The tail of a delivery vehicle gets a dark, glazed-looking field that also seats the upper rear camera. It lies on an ABS shell that is closed behind it but for a 25 mm hole for the camera's barrel, so nobody looks through it.

Heights are from the road, widths from the centreline. The shell curves round both rear corners and leans forward toward the top. A camera boss below ends at 796 mm, and a spoiler's lip overhangs the field from 1,226 mm up. The camera goes on the centreline at 1,180 mm. It snaps into sheet up to 3.1 mm thick with a 22 mm barrel, and a 3 mm key 11.6 mm beside its centre, at the same height, keeps the picture level. Its lens is wide enough to point up to 30° above level.

Trolleys and walls hit the tail. Sun, rain and brushes work on it too. 200 a year.

Polycarbonate takes the knocks that would crack acrylic. As tinted sheet it is dark right through, so it needs no paint and a scratch does not show white primer. Bare polycarbonate turns brittle in the sun, so the sheet is bought with a UV-protective layer, and that side faces out. It is vacuum-formed to the shell's double curve and trimmed on the router; 200 a year justify no more than a simple forming tool.

The sheet is 3 mm thick, within the camera's grip, and lies on the shell with a thin adhesive film. It runs from 822 mm, clear of the boss, up to 1,236 mm, where its top edge hides behind the spoiler's lip. Seen from behind it is 889 mm wide, so it wraps into both corners. All its corners are rounded.

The camera's hole is 22.2 mm, with a 3.2 mm hole for the key that breaks into its edge. Both are drilled square to the sheet, so the camera looks about 27° upward, which its wide lens allows.

CAD program (FreeCAD, mm):

```python
"""Rear window."""

import FreeCAD as App
import Part
from FreeCAD import Vector
import math

BODY = [
    (-150, -1130, 1130, 425, 60, 80),
    (60, -1192, 1190, 468, 72, 88),
    (280, -1219, 1226, 498, 84, 98),
    (500, -1218, 1226, 507, 100, 121),
    (725, -1193, 1200, 495, 128, 158),
    (950, -1146, 1155, 488, 138, 175),
    (1150, -1075, 1084, 480, 143, 181),
    (1281, -1003, 960, 449, 141, 173),
    (1334, -878, 774, 381, 133, 153),
    (1368, -544, 468, 250, 103, 112),
    (1388, -200, 200, 90, 45, 45),
    (1388, 140, -140, -63, -31, -31),
]
WALL = 3
BOND = 0.2
OVERLAY = (-WALL - BOND, -BOND)  # depths under the surface
SENSOR_HOLE = 22.2
CAMERA_KEY = 11.6
KEY_HOLE = 3.2
REAR_CAMERA_Z = 1180


def outline(*corners):
    """A polygon in the YZ plane; the third number rounds that corner."""
    points = [Vector(0, u, v) for u, v, radius in corners]
    arcs = []
    for i, (u, v, radius) in enumerate(corners):
        point = points[i]
        back = (points[i - 1] - point).normalize()
        ahead = (points[(i + 1) % len(points)] - point).normalize()
        middle = (back + ahead).normalize()
        angle = back.getAngle(ahead) / 2
        length = radius / math.tan(angle)
        arcs.append((point + back * length, point + middle * (radius / math.sin(angle) - radius), point + ahead * length))
    edges = []
    for i, arc in enumerate(arcs):
        edges.append(Part.LineSegment(arcs[i - 1][2], arc[0]).toShape())
        edges.append(Part.Arc(*arc).toShape())
    return Part.Face(Part.Wire(edges))


def symmetric(*corners):
    """An outline from its right half."""
    return outline(*corners, *[(-c[0], *c[1:]) for c in reversed(corners) if c[0]])


def facing(point, way):
    """A place whose z points that way and whose x is level."""
    level = Vector(0, 0, 1).cross(way).normalize()
    return App.Placement(point, App.Rotation(level, way.cross(level), way, "ZXY"))


def ring(z, tail, nose, half, tail_corner, nose_corner):
    """The 24 control points of one row, from the nose round the left side."""

    def quarter(end, corner):
        return [(end, 0), (end - 0.08 * corner, 0.42 * half), (end - 0.3 * corner, 0.82 * half), (end - 1.1 * corner, 0.968 * half), (0.62 * end, 0.994 * half), (0.3 * end, half)]

    left = quarter(nose, nose_corner) + [(0, half)] + quarter(tail, -tail_corner)[::-1]
    return [(x, y, z) for x, y in left + [(x, -y) for x, y in left[-2:0:-1]]]


NET = [ring(*row) for row in BODY]


def surface(u, v):
    """A point of the cubic B-spline over NET."""

    def weights(t):
        return (1 - t) ** 3 / 6, (3 * t**3 - 6 * t * t + 4) / 6, (-3 * t**3 + 3 * t * t + 3 * t + 1) / 6, t**3 / 6

    i, j = math.floor(u), min(int(v), len(NET) - 4)
    terms = [(a * b, NET[j + m][(i + k - 1) % 24]) for k, a in enumerate(weights(u - i)) for m, b in enumerate(weights(v - j))]
    return Vector(*[sum(w * p[axis] for w, p in terms) for axis in range(3)])


def grid():
    """Rows of points on the surface, each with its normal."""

    def spot(u, v):
        point = surface(u, v)
        along = (surface(u + 1e-4, v) - point).normalize()
        up = (surface(u, v + 1e-4) - point).normalize()
        return point, along.cross(up).normalize()

    steps = 3
    return [[spot(i / steps, j / steps) for i in range(24 * steps)] for j in range((len(NET) - 3) * steps + 1)]


GRID = grid()


def body(depth):
    """All that lies deeper than this under the surface."""
    rows = [[point - normal * depth for point, normal in row] for row in GRID]
    for row, z in ((rows[0], GRID[0][0][0].z), (rows[-1], rows[-1][0].z)):
        row[:] = [Vector(p.x, p.y, z) for p in row]
    wires = []
    for row in rows:
        curve = Part.BSplineCurve()
        curve.interpolate(Points=row, PeriodicFlag=True, Parameters=[float(i) for i in range(len(row) + 1)])
        wires.append(Part.Wire([curve.toShape()]))
    return Part.makeLoft(wires, True, False, False, 8)


def pierce(solid, start, end):
    """Where a line from inside leaves the body, and the normal there."""
    inside = Part.makeLine(start, end).common(solid)
    point = max((v.Point for v in inside.Vertexes), key=lambda p: p.distanceToPoint(start))
    side = next(f for f in solid.Faces if isinstance(f.Surface, Part.BSplineSurface))
    return point, side.normalAt(*side.Surface.parameter(point))


def drill(d, place):
    """A drill square to the skin."""
    return Part.makeCylinder(d / 2, 22, Vector(0, 0, -14)).transformed(place.toMatrix())


TAIL = (-1400, -800)

sketch = symmetric((428, 822, 70), (446, 1000, 400), (436, 1135, 60), (340, 1196, 150), (200, 1236, 200))

outside, inside = [body(depth) for depth in OVERLAY]
sketch.translate(Vector(min(TAIL), 0, 0))
window = sketch.extrude(Vector(max(TAIL) - min(TAIL), 0, 0)).common(outside).cut(inside)

# The holes for the camera and for its key
camera = facing(*pierce(outside, Vector(0, 0, REAR_CAMERA_Z), Vector(min(TAIL), 0, REAR_CAMERA_Z)))
key = camera * App.Placement(Vector(CAMERA_KEY, 0, 0), App.Rotation(Vector(0, 0, 1), 180))

result = window.cut(drill(KEY_HOLE, key)).cut(drill(SENSOR_HOLE, camera))
Part.show(result)
```
